The battery box of a toy chassis needs a floor that also clips the box to the chassis. The datum is the centre of its underside.

- Below are studs 4.8 mm in diameter and 1.8 mm high, on an 8 mm grid, 4 x 8 of them under the box.
- The shell's rim rests at 3.2 mm height. It measures 31.8 x 63.8 mm outside and 28.8 x 60.8 mm inside, and must not shift sideways.
- Two 2.2 mm screws with 4.2 mm heads hold the shell, 24 mm either side of the centre on the long middle line. They come from below and may not touch the studs.
- A lithium pack of 25 x 42.5 x 11 mm and 24 g lies on top, pressed down by foam.
- Children must not reach the pack without a tool.
- 20,000 boxes a year.

The floor is built like a flat block, 31.8 x 63.8 x 3.2 mm, with a 1.2 mm roof. Its 21 tubes grip the studs by 0.03 mm and its inside walls by 0.015 mm a side, so the box clips on without further parts.

The screw positions fall on the centres of two tubes. Each tube's bore is 4.77 mm and takes the 4.2 mm head, which bears under the roof, 2 mm above the underside. The heads thus lie between the studs. Clearance holes of 2.4 mm go through the roof.

A lip 1.2 mm high and about 1.2 mm thick runs round the top, 28.65 x 60.65 mm outside. It enters the shell with less than 0.1 mm a side and takes sideways knocks off the screws. The pack lies flat within it.

ABS matches the stiffness that stud grips need. The part is injection moulded, parted at its underside and drawn without slides.

CAD program (CadQuery, mm):

```python
"""Box base."""

import math
import cadquery as cq

U = 8
GAP = 0.1  # each block stands this far inside its cell
DRAFT = 0.55
SLOPE = math.tan(math.radians(DRAFT))
GRIP = 0.03  # interference of the stud seats: the system's own, which a hand can push together; it wants moulds held to 0.01
STUD = 4.8
PLATE = 3.2
BRICK_ROOF = 1.2
BOX_LONG = 8
BOX_WIDE = 4
BOX_WALL = 1.5
BASE_SCREWS = [(0, -3 * U), (0, 3 * U)]
SCREW = 2.2
BASE_LIP = 1.2


def stud_tube(deep):
    """The tubes between four studs; their bores take a stud too."""
    outside, inside = U / math.sqrt(2) - STUD / 2 + GRIP, (STUD - GRIP) / 2
    return (
        cq.Workplane("XY")
        .rarray(U, U, BOX_WIDE - 1, BOX_LONG - 1)
        .circle(outside)
        .circle(inside)
        .extrude(deep)
    )


def stud_room(long, wide, deep):
    return (
        cq.Workplane("XY")
        .rect((long - 1) * U + STUD - GRIP, (wide - 1) * U + STUD - GRIP)
        .extrude(deep)
    )


long, wide = BOX_LONG * U - 2 * GAP, BOX_WIDE * U - 2 * GAP
base = (
    cq.Workplane("XY")
    .rect(wide, long)
    .extrude(PLATE, taper=DRAFT)
    .cut(stud_room(BOX_WIDE, BOX_LONG, PLATE - BRICK_ROOF))
    .union(stud_tube(PLATE - BRICK_ROOF))
)

# the lip that locates the shell
lip_wide, lip_long = wide - 2 * BOX_WALL - 2.6, long - 2 * BOX_WALL - 2.6
lean = BASE_LIP * SLOPE
lip_room = (
    cq.Workplane("XY", origin=(0, 0, PLATE))
    .rect(lip_wide, lip_long)
    .workplane(offset=BASE_LIP)
    .rect(lip_wide + 2 * lean, lip_long + 2 * lean)
    .loft(ruled=True)
)
lip = (
    cq.Workplane("XY", origin=(0, 0, PLATE))
    .rect(wide - 2 * BOX_WALL - 0.15, long - 2 * BOX_WALL - 0.15)
    .extrude(BASE_LIP, taper=DRAFT)
    .cut(lip_room)
)

# the heads lie in two of the tubes
screws = cq.Workplane("XY").pushPoints(BASE_SCREWS).circle(SCREW / 2 + GAP).extrude(PLATE)

result = base.union(lip).cut(screws)
```
